Design the floor and two side walls of a chiller's bath. Two flat end walls and a lid close the rest.

Heights are from the deck under the tank.

- End walls: 1 mm stainless sheet, 280 mm wide, with inner faces 230 mm apart. They stand on the deck and carry the tank.
- Lid: 280 x 232 mm, underside at 181 mm.
- Below the floor: 20 mm of foam, resting on the deck.
- Inside: a cooling coil 178 mm across, centred 46 mm left of the tank's middle. Its lowest point is at 25 mm.
- Level marks at 102 and 141 mm. The bath must hold 2.5 L between them.

It holds up to 7.5 L of water or water-glycol, from 0 to 40 °C, and must never leak into the electrics below. There is no money for a drawing die. We make 1,500 tanks a year.

Between the marks the bath needs 2.5 L in 39 mm of height, so its area must be about 64,000 mm². An inside width of 278 mm by the 230 mm between the end walls gives that. It also leaves the coil 4 mm at the nearer side wall.

Floor and sides are one piece of 1 mm stainless 304, laser-cut and folded up twice. Stainless bears warm glycol, and the folds need no die of their own. They also replace two long seams at the floor, where a leak would drain the whole bath. What remains are the edges that meet the end walls and lid, open to a TIG torch from outside.

The folds have a 1 mm inside radius. The floor's underside lies 20 mm above the deck, directly on the foam. The water weighs 7.5 x 9.81 = 74 N, only 1.2 kPa over the floor, so 1 mm sheet backed by foam is enough.

The part in FreeCAD (millimetres):

```python
"""Tank trough.

Heights count from the room floor, 241 below the top of the deck. The tank's middle is at x = 0, y = 231.
"""

import FreeCAD as App
import Part
from FreeCAD import Vector

DECK = 241
TANK, TANK_Y, TANK_T, FOAM_T, FOAM_LAYERS = (280, 232), 231, 1, 10, 2
LAGGING = FOAM_T * FOAM_LAYERS
TANK_FRONT, TANK_BACK = TANK_Y - TANK[1] / 2, TANK_Y + TANK[1] / 2
TANK_FLOOR = DECK + LAGGING
TANK_TOP = 422


def block(inset, radius):
    """A block as long as the trough, inset at its sides and floor, with its two bottom edges along Y rounded."""
    start, end = TANK_FRONT + TANK_T, TANK_BACK - TANK_T
    floor = TANK_FLOOR + inset
    box = Part.makeBox(2 * (half - inset), end - start, TANK_TOP - floor, Vector(inset - half, start, floor))
    bottom = [e for e in box.Edges if e.BoundBox.ZMax < floor + 0.01 and e.BoundBox.XLength < 0.01]
    return box.makeFillet(radius, bottom)


half = TANK[0] / 2
# Inside radius: one thickness.
trough = block(0, 2 * TANK_T).cut(block(TANK_T, TANK_T))

result = trough
Part.show(result)
```
